An omni wheel row is two plates that close round nine free rollers. This is the plate that takes the fastener heads. Datum: the joint plane between the plates, and the wheel's axis.

The rollers turn on steel pins, 3 x 26 mm, lying in the joint plane, tangent at 40.75 mm radius and 40° apart. Rollers are 18.5 mm across; their sleeves are 19.6 mm long. The hub has a 25.85 mm pilot and a 53.5 mm step that seats 8 mm from the datum. Three M4 wheel bolts, 120° apart, use a 45 mm circle, with lock nuts 7 mm across flats and 5 mm high; rows are stacked 60° apart. Midway between the six places that the bolts can take, six 2.9 mm screws enter the other plate, whose spokes end at 44.65 mm radius.

A drop puts 0.8 kN radially on one roller, and driving puts 40 N along its pin; both plates share this. Stay inside 48 mm radius, as the rollers touch the floor at 50. Outdoor use, 800 a year.

Nine pin beds, twelve holes and nut pockets in 800 plates a year suit a mould. Everything opens along the axis, mostly with about 1° of draft, so the tool needs no slides. Glass-filled nylon gives the stiffness.

Each pin lies in a half bed 26.8 mm long; the other plate closes it. The roller windows are 20 mm wide and leave wedge-shaped spokes with a neck of about 2.6 mm. The pin's load passes within 0.5 mm of the neck's middle, so a drop mostly compresses it: 200 N on about 23 mm² is 9 MPa. Driving bends it to about 20 MPa. A hard sideways blow on a roller is the weak case.

A ring hollow leaves 2 mm walls round bosses with 1.2 mm ribs. Six hexagon pockets allow either stacking position and sink the nuts flush. A recess 54.6 mm across takes the hub's step. The spoke tips reach over the other plate's, with 0.25 mm of play.

The part in CadQuery (millimetres):

```python
"""Wheel face plate."""

import math
import cadquery as cq

CLEAR = {2: 2.4, 2.5: 2.9, 3: 3.4, 4: 4.5}
WHEEL_R = 50
ROLLERS = 9
ROLLER_D = 18.5
ROLLER_AT = WHEEL_R - ROLLER_D / 2
PIN_D = 3
PIN_L = 26
PIN_PLAY = 0.8
PLATE_T, PLATE_FACE, TIP_R, TIP_T, TIP_CAP = 9.5, 8, 46.5, 5.7, 1.6
WINDOW_W, WINDOW_AT, WHEEL_BORE, RECESS_R, RIM_R = 20, 31, 26, 27.3, 30.5
BOLT_R, BOLTS, NUT_POCKET, NUT_SEAT, SCREW_POCKET, SCREW_SEAT = 22.5, 6, 7.2, 3, 6, 5.2
PLATE_WALL, PLATE_RIB, PLATE_R, DRAFT = 2, 1.2, 0.6, 1
SPOKE_POCKET = (36.2, 43.4, 5.6, 3.2)  # from, to, width, floor
LEAN = math.tan(math.radians(DRAFT))


def flared(wire, height):
    """A solid from a level wire up (or down) by height, widening by the draft."""
    end = wire.offset2D(abs(height) * LEAN, "intersection")[0]
    return cq.Solid.makeLoft([wire, end.moved(cq.Location((0, 0, height)))])


def ring(shape, radius, count, start=0):
    """Copies of a shape round the axis, each turned to face outwards."""
    return (
        cq.Workplane("XY")
        .polarArray(radius, start, 360, count)
        .eachpoint(lambda loc: shape.moved(loc))
    )


def wheel_blank(*outline):
    """A plate without the hollows of its underside: a disc of that section, less the rollers' windows and the spokes' pockets."""
    near, far, width, floor = SPOKE_POCKET
    blank = cq.Workplane("XZ").polyline(outline).close().revolve(360, (0, 0, 0), (0, 1, 0))

    window = cq.Workplane("XY").center(ROLLER_D / 2, 0).rect(ROLLER_D, WINDOW_W).val()
    window = window.fillet2D(PLATE_R, window.Vertices())
    for height in (PLATE_T, -PLATE_T):
        blank = blank.cut(ring(flared(window, height), WINDOW_AT, ROLLERS, 180 / ROLLERS))

    pocket = cq.Wire.makePolygon(
        [
            cq.Vector(near, -0.6, floor),
            cq.Vector(far, -width / 2, floor),
            cq.Vector(far, width / 2, floor),
            cq.Vector(near, 0.6, floor),
        ],
        close=True,
    )
    pocket = pocket.fillet2D(0.5, cq.Workplane(obj=pocket).vertices("<X").vals())
    pocket = pocket.fillet2D(PLATE_R, cq.Workplane(obj=pocket).vertices(">X").vals())
    return blank.cut(ring(flared(pocket, PLATE_T - floor), 0, ROLLERS))


def wheel_hollow(top, bolt_boss, screw_boss):
    """What the core forms: a ring pocket round twelve bosses, and the half beds of the roller pins"""
    depth, inner, outer = top - PLATE_WALL, WHEEL_BORE / 2 + PLATE_WALL, WINDOW_AT - PLATE_WALL
    lean = depth * LEAN
    hollow = (
        cq.Workplane("XZ")
        .polyline([(inner, 0), (outer, 0), (outer - lean, depth), (inner + lean, depth)])
        .close()
        .revolve(360, (0, 0, 0), (0, 1, 0))
        .faces(">Z")
        .edges()
        .fillet(PLATE_R)
    )
    rib_l = WINDOW_AT - BOLT_R
    rib = flared(cq.Workplane("XY").center(rib_l / 2, 0).rect(rib_l, PLATE_RIB).val(), depth)
    for d, start in ((bolt_boss, 0), (screw_boss, 180 / BOLTS)):
        boss = cq.Solid.makeCone(d / 2, d / 2 + lean, depth)
        hollow = hollow.cut(ring(boss, BOLT_R, BOLTS, start))
        hollow = hollow.cut(ring(rib, BOLT_R, BOLTS, start))

    pin = cq.Workplane("XZ").circle(PIN_D / 2).extrude((PIN_L + PIN_PLAY) / 2, both=True).val()
    return hollow.union(ring(pin, ROLLER_AT, ROLLERS, 180 / ROLLERS))


def face_plate_form():
    """The face plate's outside with its holes, and its hollow."""
    bore, cap, lean = WHEEL_BORE / 2, TIP_R - TIP_CAP, TIP_T * LEAN
    # the tips of its spokes reach over those of the other plate
    plate = wheel_blank(
        (bore, 0), (cap, 0), (cap + lean, -TIP_T), (TIP_R - lean, -TIP_T), (TIP_R, 0), (TIP_R - lean, TIP_T), (RIM_R, PLATE_T),
        (RECESS_R + 0.3, PLATE_T), (RECESS_R, PLATE_FACE), (bore + PLATE_FACE * LEAN, PLATE_FACE),
    )

    nut = (
        cq.Workplane("XY", origin=(0, 0, NUT_SEAT))
        .polygon(6, NUT_POCKET / math.cos(math.radians(30)))
        .rotate((0, 0, 0), (0, 0, 1), 30)
        .val()
    )
    plate = plate.cut(ring(flared(nut, PLATE_FACE - NUT_SEAT), BOLT_R, BOLTS))
    plate = plate.cut(ring(cq.Solid.makeCylinder(CLEAR[4] / 2, PLATE_T), BOLT_R, BOLTS))

    screw = cq.Solid.makeCone(
        SCREW_POCKET / 2, SCREW_POCKET / 2 + 0.05, PLATE_FACE - SCREW_SEAT, cq.Vector(0, 0, SCREW_SEAT)
    )
    plate = plate.cut(ring(screw, BOLT_R, BOLTS, 180 / BOLTS))
    plate = plate.cut(ring(cq.Solid.makeCylinder(3.2 / 2, PLATE_T), BOLT_R, BOLTS, 180 / BOLTS))
    return plate, wheel_hollow(PLATE_FACE, 10.4, 8)


outside, hollow = face_plate_form()
result = outside.cut(hollow)
```
